An adjusting knob on a mirror's pivot must not creep round as the mirror is tilted. This small part adds drag between the knob and its stud.

- Stud: M6 × 1 thread, core about 5 mm, with a plain 2.5 mm hole straight across it. The part sits there and must not fall out before the knob goes on.
- Knob: M6 × 1 internal thread in brass, screwed over the part at assembly and turned by hand now and then afterwards.
- Drag wanted: at least 0.15 N m, in both directions, and still easy by hand.
- Damp bathroom air.
- Two per mirror; 2,000 mirrors a year.

The drag has to come from something softer than the brass thread, so that the knob forms its own path and doesn't get scored. PA6 nylon does that and springs back after each adjustment.

The pellet is a plain pin, 2.6 mm across for a 2.5 mm hole, so it is pressed in and stays put until the knob covers it. At 5.8 mm long it stands 0.4 mm proud of the 5 mm core at both ends. Both ends therefore rub in the knob's thread, and the side loads balance. Chamfers of 0.4 mm lead it into the hole and let the knob's first turn ride over it.

It is turned and parted from rod, since 4,000 simple pins a year don't call for a mould. The 0.15 N m depends on the fit in the thread and has to be measured on samples.

The part in CadQuery (millimetres):

```python
"""Lock pellet."""

import cadquery as cq

PELLET_D = 2.6
PELLET_L = 5.8
PELLET_EDGE = 0.4

result = (
    cq.Workplane("XY")
    .circle(PELLET_D / 2)
    .extrude(PELLET_L / 2, both=True)
    .edges("%CIRCLE")
    .chamfer(PELLET_EDGE)
)
```
